Design the right forearm of a two-armed robot: it joins the elbow to the wrist's pitch servo. Origin on the elbow axis, which runs along y; x towards the hand, y to the robot's left, so that -y is the arm's outside.

- Elbow servo: horns at y ±19, facing outwards, 20 mm across, four M3 threads on a 14 mm circle. The one at +19 drives, with 0.9 N m steady and 2.9 at stall.
- Pitch servo: axis at x 89.5. It sits in a holder 24.7 high and 41.2 wide, from x 45.5 to 65.5, with two M3 threads in its back at y ±10. The plugs are on the outside.
- Leads: a 5 mm trunk and a 2.3 mm one, from axis to axis along the outside.
- Folded, the forearm lies over the shoulder's servo, whose corners sweep 15.2 mm round x 58, z -29.

Ten a year, dry outdoor use. The pitch servo should be replaceable without cutting leads.

The holder is 24.7 mm high, and walls of 1.7 mm above and below its pocket make a link 28.5 mm high. It reaches from 11 mm behind the elbow axis to x 74.

The pitch servo in its holder slides in from the front and is drawn home by two M3 screws through a 3 mm wall. A driver reaches them through the fork once that is off the elbow's horns. The servo then unplugs and comes out, and the leads stay whole.

The fork's cheeks take four screws each. At stall the driven side carries 2.9 / (4 × 0.007) = 104 N a screw, or 14 MPa on the 2.5 mm floor, which suits PA12. Printed flat, the link has its fork in the layers.

The leads cross the elbow on its axis, in a 9 mm slot of the outer cheek, which is 16 mm thick for that reason; the inner one is 4.5. A duct then leads them past the plugs.

A flat underside would touch the corners of the shoulder's servo as the folded arm swings. A shallow hollow of 15.5 mm radius clears its corners. It thins the 1.7 mm wall under the pocket to 0.95 mm in the middle of a strip 9.5 mm wide; PA12 can be printed so thin, and the holder lies right behind it.

CAD program (CadQuery, mm):

```python
"""Right forearm."""

import cadquery as cq

WALL = 2.5
POCKET_PLAY = 0.2
LEAD_IN = 0.5
M3_CLEAR = 3.4
SERVO_HALF = 12.35
SERVO_RIDGE = 17.5
HORN_FACE = 19
HORN_CIRCLE = 14
HORN_FLOOR = 2.5
HORN_CLEAR = 3.2
SADDLE_HALF, SADDLE_X, SADDLE_SCREWS = 20.6, (-44, -24), 20
ARM_IN = -23.5
ARM_OUT = 35
FORK_DEPTH = 16.5
LIFT_X, LIFT_Z, ELBOW_X, ELBOW_Z, WRIST_X = 165, 128, 107, 157, 196.5
LINK_HALF_HEIGHT = 14.25
FORK_TIP = 11
FOREARM_END = 74
CABLE_WAY = (23.5, ARM_OUT - WALL)
CHEEK_OPEN = 6


def span(half, middle=0):
    return middle - half, middle + half


def block(x, y, z):
    return (
        cq.Workplane("XY")
        .box(x[1] - x[0], y[1] - y[0], z[1] - z[0], centered=False)
        .translate((x[0], y[0], z[0]))
    )


def horn_holes(side, reach):
    """Four counterbored holes onto the horn on one side of the fork."""
    holes = (
        cq.Workplane("XZ", origin=(0, side * HORN_FACE, 0))
        .polarArray(HORN_CIRCLE / 2, 45, 360, 4)
        .circle(HORN_CLEAR / 2)
        .extrude(-side * HORN_FLOOR)
    )
    heads = (
        cq.Workplane("XZ", origin=(0, side * (HORN_FACE + HORN_FLOOR), 0))
        .polarArray(HORN_CIRCLE / 2, 45, 360, 4)
        .circle(6 / 2)
        .extrude(-side * reach)
    )
    return holes.union(heads)


half, seat = LINK_HALF_HEIGHT, WRIST_X - ELBOW_X + SADDLE_X[0]
room = span(SERVO_HALF + POCKET_PLAY)

# The left forearm: origin on the elbow axis; the wrist pitch servo stands out of its front.
# A bar with one end rounded, and its edges broken
left_forearm = (
    block((-FORK_TIP, FOREARM_END), (ARM_IN, ARM_OUT), span(half))
    .edges("|Y and <X")
    .fillet(half - 0.05)
    .faces("<Y or >Y or >X")
    .edges()
    .fillet(0.8)
)

# Fork for the elbow servo, its outer cheek slotted for the leads
left_forearm = (
    left_forearm.cut(block((-20, FORK_DEPTH), span(HORN_FACE), span(half)))
    .edges()
    .filter(
        lambda e: abs(abs(e.Center().y) - HORN_FACE) < 1e-4
        and e.Center().x < FORK_DEPTH - 1
    )
    .chamfer(LEAD_IN)
)
horn_centre = (
    cq.Workplane("XZ", origin=(0, -HORN_FACE, 0)).circle(4 / 2).extrude(5 + HORN_FLOOR)
)
left_forearm = (
    left_forearm.cut(horn_holes(-1, 5))
    .cut(horn_centre)
    .cut(horn_holes(1, ARM_OUT))
    .cut(block((-20, CHEEK_OPEN), CABLE_WAY, span(half)))
    .cut(block((0, FORK_DEPTH + 3), CABLE_WAY, span(half - 2)))
)

# Seat for the saddle, with a lead-in all round
seat_y, seat_z = 2 * (SADDLE_HALF + POCKET_PLAY), 2 * (SERVO_HALF + POCKET_PLAY)
lead_in = (
    cq.Workplane("YZ", origin=(FOREARM_END - LEAD_IN, 0, 0))
    .rect(seat_y, seat_z)
    .workplane(offset=LEAD_IN)
    .rect(seat_y + 2 * LEAD_IN, seat_z + 2 * LEAD_IN)
    .loft(ruled=True)
)
left_forearm = left_forearm.cut(
    block((seat, FOREARM_END), span(SADDLE_HALF + POCKET_PLAY), room)
).cut(lead_in)

# hollow, cable duct, the saddle's screws, and room for the plugs and the lift servo's nose
lift_nose = (
    cq.Workplane("XZ", origin=(LIFT_X - ELBOW_X, 0, LIFT_Z - ELBOW_Z))
    .circle(31 / 2)
    .extrude(SERVO_RIDGE, both=True)
)
screws = (
    cq.Workplane("YZ", origin=(FORK_DEPTH, 0, 0))
    .rarray(SADDLE_SCREWS, 1, 2, 1)
    .circle(M3_CLEAR / 2)
    .extrude(seat - FORK_DEPTH)
)
screw_heads = (
    cq.Workplane("YZ", origin=(FORK_DEPTH, 0, 0))
    .rarray(SADDLE_SCREWS, 1, 2, 1)
    .circle(7 / 2)
    .extrude(seat - 3 - FORK_DEPTH)
)
left_forearm = (
    left_forearm.cut(lift_nose)
    .cut(block((FORK_DEPTH + 2, seat - 3), (ARM_IN + 2, SADDLE_HALF + 2.2), room))
    .cut(block((FORK_DEPTH + 2, FOREARM_END - 2), (SADDLE_HALF + 2.2, ARM_OUT - 2), room))
    .cut(block((FOREARM_END - 16, FOREARM_END), (SADDLE_HALF, CABLE_WAY[1]), room))
    .cut(screws)
    .cut(screw_heads)
)

result = left_forearm.mirror("XZ")
```
